A robot's forearm turns on a hollow spindle in two angular contact bearings, 85 × 110 × 13 mm. Their outer rings rest on both sides of a web in the housing, 34.00 mm wide with a 104 mm bore. We need the part between their inner rings.

The inner rings are 93 mm outside; the spindle is 85 mm. Eight M8 screws clamp everything on the spindle, at about 20 kN each, and this force must not pass through the balls. Press fits and screws together draw the inner rings about 0.10 mm closer, which alone would preload the pair with some 10 kN. We want 4 to 5 kN when cold. Bearings and housings vary from set to set. It runs in oil. One for each robot, 200 a year.

Preload is the whole task, and it depends on length. A spacer as long as the web would leave the full 0.10 mm of closing, and 10 kN. Making it 0.04 mm longer gives part of that back, so the nominal length is 34.04 mm. Since each set differs, both faces are ground to the length at which that pair shows 4 to 5 kN.

The ring is turned from C45 hollow bar. Its outside is 93 mm, like the inner rings, so it supports their full faces and stays 5.5 mm clear of the web's bore. The 85.2 mm bore slides over the spindle.

The clamping force is 8 × 20 = 160 kN on a section of 1,092 mm², or 147 MPa, and 173 MPa on the chamfered faces, which C45 carries without yielding. The force thus runs from ring to ring and past the balls. Small 0.3 mm chamfers keep the faces broad. Oil protects it, so it stays bare.

The part in FreeCAD (millimetres):

```python
"""Spindle spacer."""

import FreeCAD as App
import Part
from FreeCAD import Vector

J4_REAR_BEARING, J4_FRONT_BEARING, J4_BEARING = 152, 199, (85, 110, 13)  # 71817
J4_EASE = 0.04  # the spacer is so much longer than the housing's web: it gives back part of what press fits and screws take, and leaves the pair its preload

# takes the screws' clamping force past the balls
start = J4_REAR_BEARING + J4_BEARING[2] - J4_EASE
length = J4_FRONT_BEARING - start
outside = 93
inside = J4_BEARING[0] + 0.2
edge = 0.3

spacer = Part.makeCylinder(outside / 2, length, Vector(0, 0, start))
spacer = spacer.cut(Part.makeCylinder(inside / 2, length, Vector(0, 0, start)))

# chamfer on the bore and the outside, at both ends
rims = [e for e in spacer.Edges if isinstance(e.Curve, Part.Circle)]
result = spacer.makeChamfer(edge, rims)
Part.show(result)
```
